- Closes the underside of a hollow door handle and seats it on the glass of a balance's sliding door.
- Datum: axis of the clamping screw on the glass's outer face; x along the handle, z away from the glass, in mm.
- Glass: 3 thick, with 6 mm holes at x = 0 and x = 22. Nothing may stand out on its inner side at x = 22.
- Handle shell, same plastic family: foot 58 x 13.5, opening 54.6 x 9.6, both centred on the datum. The two are joined for good.
- An M3 screw from inside the door passes at x = 0 and draws a threaded insert in the shell toward the glass. The insert's face is at z = 1.8.
- Load: 20 N sideways at the handle's end, 29 from the screw. The handle must not turn.
- Wiped with ethanol. 12,000 a year, three per balance.

One screw clamps the handle, so this piece must stop it turning. A peg at x = 22 stands in the glass's second hole. With 20 N at the end, it carries 20 × 29 / 22 = 26 N, about 1.4 MPa in shear.

The peg is 5.6 mm across at its tip, 0.2 mm smaller all round than the hole, and ends 0.3 mm short of the inner face. It is cored from the other side to a 1.5 mm wall, so it does not sink.

The flat plate is 0.8 mm thick and covers the shell's foot. On it a spigot 1 mm high fills the opening and is the shear joint for ultrasonic welding. At the opening's own size, 54.6 x 9.6, it would not weld soundly: a shear joint of this length needs about 0.4 mm of overlap a side to melt. So the spigot's lower 0.6 mm is 55.4 x 10.4, and its upper 0.4 mm is 54.2 x 9.2 to lead it into the opening. Its top at z = 1.8 meets the insert, so the screw clamps solid plastic between insert and glass and does not pull on the weld. The screw passes through a 3.4 mm hole.

I mould it in PBT-GF30, to weld to the shell; at 12,000 a year a mould pays.

CAD program (OpenSCAD, mm):

```openscad
// Handle back. It lies flat on the glass; its peg keeps the handle from turning.

$fn = 96;

GLASS = 3;
PLAY = 0.2;
HANDLE = [58, 13.5, 0.8];  // length, width, height of its foot
HANDLE_WALL = 1.5;
HANDLE_SPIGOT = [54.6, 9.6, 1.8];  // length and width of the handle's opening, top of the spigot welded into it
WELD = 0.4;  // the spigot's overlap a side, which melts
LEAD = 0.4;  // height of the spigot's upper part, which enters the opening with play
PEG_PITCH = 22;
GLASS_HOLE = 6;
eps = 0.01;

seat = HANDLE_SPIGOT[2];
tip = 0.3 - GLASS;

// A rectangle with rounded corners, from the glass up to height.
module block(length, width, height, r) {
    linear_extrude(height)
        offset(r)
            square([length - 2 * r, width - 2 * r], center = true);
}

// A round boss or cored hole, d across at z0, widening toward z1.
module boss(x, d, z0, z1, draft = 1) {
    translate([x, 0, z0])
        cylinder(h = z1 - z0, r1 = d / 2, r2 = d / 2 + (z1 - z0) * tan(draft));
}

difference() {
    union() {
        block(HANDLE[0], HANDLE[1], HANDLE[2], 1.5);
        block(HANDLE_SPIGOT[0] + 2 * WELD, HANDLE_SPIGOT[1] + 2 * WELD, seat - LEAD, 1 + WELD);
        block(HANDLE_SPIGOT[0] - 2 * PLAY, HANDLE_SPIGOT[1] - 2 * PLAY, seat, 1 - PLAY);
        boss(PEG_PITCH, GLASS_HOLE - 2 * PLAY, tip, eps);
    }
    boss(PEG_PITCH, 2.6, tip + HANDLE_WALL, seat + eps);
    boss(0, 3.4, -eps, seat + eps, 0);
}
```
